- It closes the rod end of a hydraulic cylinder that balances a robot arm, and joins the cylinder to two accumulators.
- Datum: the cylinder's axis, z toward the rod.
- Cylinder barrel: 75 outside, 60 bore, arriving from behind.
- Rod guide: 60 spigot with a seal, entered from the front, held by four M8 on a 73 circle.
- Accumulators: 126 in diameter, lying back alongside the barrel, M18 × 1.5 necks 14 long.
- Also a gauge, a filling coupling and a burst disc, each M12 × 1.5.
- The robot's column passes one long side: further than 108 from the axis, this part may not stand more than 22 out on that side.
- 250 bar when hot; the disc bursts at 330.
- Outdoor-grade sealing not needed, but no leaks.
- 2,000 a year.

One block does the work of several pipes and fittings, each of which could leak. It is 90 × 252 × 62 mm, sawn from flat bar and machined from five sides.

- The accumulators sit 103 mm either side of the axis. That leaves 2.5 mm between each vessel and the barrel.
- A drilling from each end meets the accumulator port and runs on into the 60 mm bore. Its mouth takes the burst disc on one side and the filling coupling on the other, so no blanking plugs are needed. The gauge port meets the same passage.
- Beside the bore the wall is 15 mm: as a thick ring at 330 bar, 33 × (45² + 30²) / (45² − 30²) = 86 MPa.
- Round the barrel the wall is only 7.4 mm, and oil creeps past the barrel's end as far as the weld: 33 × (45² + 37.6²) / (45² − 37.6²) = 186 MPa. S355 this thick yields at about 330 MPa, so it holds.
- Pressure on the rod guide is 39 kN at 250 bar, or 9.8 kN for each M8 screw.
- Two corners are cut back, 20 by 24 mm, to let the column pass.

The barrel stands 34 mm deep in its seat and is welded there, so the block is S355.

CAD program (CadQuery, mm):

```python
"""Manifold. z = 0 lies at the cylinder's rear pivot, 318 behind this block."""

import math
import cadquery as cq

PLUG = (12, 1.5, 12)  # DIN 908: thread, pitch, length

BORE = 60
BARREL_D = 75
BARREL_END = 352
MANIFOLD, MANIFOLD_START, MANIFOLD_END, GALLERY_AT = (90, 252), 318, 380, 359
MANIFOLD_REBATE = (20, 24)  # along the block and into it: lets the robot's column pass
ACCUMULATOR_OUT, ACCUMULATOR_PORT = 103, (18, 1.5, 14)
GLAND_SCREWS = (73, 4, 8, 1.25, 18)  # bolt circle, count, thread, pitch, depth
HEIGHT = MANIFOLD_END - MANIFOLD_START


def polar(radius, angle):
    return radius * math.cos(math.radians(angle)), radius * math.sin(math.radians(angle))


def tapped(at, way, d, pitch, depth, drilled):
    """A tapped hole entered at a point against way, with its tap drill and 140 degree drill point."""
    r = round(d - pitch + 0.01, 1) / 2
    point = r / math.tan(math.radians(70))
    hole = (
        cq.Workplane("XZ")
        .polyline([(0, -drilled - point), (r, -drilled), (r, -depth), (d / 2, -depth), (d / 2, 0.5), (0, 0.5)])
        .close()
        .revolve(360, (0, 0), (0, 1))
    )
    across = (1, 0, 0) if way[1] else (0, 1, 0)
    return hole.val().moved(cq.Plane(at, across, way).location)


manifold = (
    cq.Workplane("XY", origin=(0, 0, MANIFOLD_START))
    .box(*MANIFOLD, HEIGHT, centered=(True, True, False))
    .edges("|Y")
    .fillet(2)
)

# barrel seat
manifold = manifold.cut(
    cq.Workplane("XY", origin=(0, 0, MANIFOLD_START))
    .circle((BARREL_D + 0.2) / 2)
    .extrude(BARREL_END - MANIFOLD_START)
)

# accumulator ports
thread, pitch, length = ACCUMULATOR_PORT
for side in (1, -1):
    manifold = manifold.cut(
        tapped((0, side * ACCUMULATOR_OUT, MANIFOLD_START), (0, 0, -1), thread, pitch, length + 3, 44)
    )

# gland seat, with a chamfer at its mouth
manifold = manifold.cut(
    cq.Workplane("XY", origin=(0, 0, BARREL_END - 1)).circle(BORE / 2).extrude(MANIFOLD_END - BARREL_END + 1)
)
manifold = manifold.faces(">Z").edges("%CIRCLE").chamfer(1)

# gland screws
circle, count, thread, pitch, depth = GLAND_SCREWS
for k in range(count):
    x, y = polar(circle / 2, 180 / count + 360 * k / count)
    manifold = manifold.cut(
        tapped((x, y, MANIFOLD_END), (0, 0, 1), thread, pitch, depth, depth + 2.5 * pitch)
    )

# oil gallery: from both ends, and from the gauge seat
thread, pitch, length = PLUG
for at, way, drilled in [
    ((0, MANIFOLD[1] / 2, GALLERY_AT), (0, 1, 0), 100),
    ((0, -MANIFOLD[1] / 2, GALLERY_AT), (0, -1, 0), 100),
    ((MANIFOLD[0] / 2, 76, GALLERY_AT), (1, 0, 0), 45),
]:
    manifold = manifold.cut(tapped(at, way, thread, pitch, length + 3, drilled), clean=False)

# rebates
manifold = manifold.cut(
    cq.Workplane("XY", origin=(0, 0, MANIFOLD_START))
    .pushPoints([(MANIFOLD[0] / 2, side * MANIFOLD[1] / 2) for side in (1, -1)])
    .rect(2 * MANIFOLD_REBATE[1], 2 * MANIFOLD_REBATE[0])
    .extrude(HEIGHT),
    clean=False,
)

result = manifold
```
